Each jaw of a bag gripper is a comb of fingers on two level bars, hung from a shaft by two of these arms. Two jaws make 600 a year.

Datum: the shaft's axis, with the jaw shut. The shaft is 25 mm across with 8 mm keys. The stainless bars are 20 mm square, centred 28 mm outward, 82 and 176 mm below. They are to be welded. Fingers, 10 mm thick at 100 mm pitch, stand on both sides of the arm, which sits mid-way between two. The bag lies inward of the bars, so keep that side free. Outward there is 80 mm of room.

If a bag lies to one end, one arm carries the jaw's whole load: 590 N down, acting 80 mm inward, and 200 N outward, 119 mm below the shaft. This comes in every cycle. The arm must not creep along the shaft. Washed-down dust is common.

The arm passes outside the bars and is welded to their outer faces, 38 mm from the axis, so the bag's side stays clear. It is 304 like the bars, laser cut from 12 mm plate.

It bends most just above the upper bar, 72 mm below the shaft. There 590 N × 132 mm and 200 N × 47 mm add up to 87 N m. The arm is about 27 mm wide at that height, which gives 61 MPa with the pull. I estimate the seam's fatigue limit at 66 MPa, so this is the place to test. At the knee above, the outer edge stands about 30 mm out from the bars' faces for the same reason. Below, where the load has gone into the bars, the arm tapers to 14 mm.

The hub is 48 mm across, which leaves 8 mm over the keyway. An M6 set screw stops it creeping. Bores and keyways are finished in line after the comb is welded.

CAD program (CadQuery, mm):

```python
"""Swing arm."""

import cadquery as cq

JAW_SHAFT = 25
BAR = 20
BAR_X = 28
BAR_Y = (-82, -176)
SWING_T = 12
SWING_HUB = 24
SWING_KNEE = 30                     # an arm's width above the upper bar's seam, where it is bent most
KEYS = {6: (6, 3.5, 2.8), 8: (7, 4, 3.3), 10: (8, 5, 3.3), 12: (8, 5, 3.3)}  # DIN 6885: height, depth in the shaft, depth in the hub


def keyway(bore, width, length):
    return cq.Workplane("XY").box(bore / 2 + KEYS[width][2], width, length, centered=(False, True, True))


def corner(x, y):
    return cq.selectors.NearestToPointSelector((x, y, 0))


def make_swing_arm():
    """Drawn as it hangs with the jaw shut: x points outward, y up."""
    back, low = BAR_X + BAR / 2, BAR_Y[1] - BAR / 2
    hub = cq.Workplane("XY", origin=(0, 0, -SWING_T / 2)).circle(SWING_HUB).extrude(SWING_T)
    arm = (
        cq.Workplane("XY", origin=(0, 0, -SWING_T / 2))
        .polyline([(-10, -18), (back, -62), (back, low), (back + 14, low), (back + SWING_KNEE, -48), (16, 16)])
        .close()
        .extrude(SWING_T)
        .edges(corner(back + SWING_KNEE, -48) + corner(back, -62))
        .fillet(12)
        .edges(corner(back + 14, low))
        .fillet(8)
        .union(hub)
    )
    bore = cq.Workplane("XY", origin=(0, 0, -SWING_T / 2)).circle(JAW_SHAFT / 2).extrude(SWING_T)
    pin = cq.Workplane("XZ", origin=(0, SWING_HUB, 0)).circle(6 / 2).extrude(SWING_HUB)
    return arm.cut(bore).cut(keyway(JAW_SHAFT, 8, SWING_T)).cut(pin)


result = make_swing_arm()
```
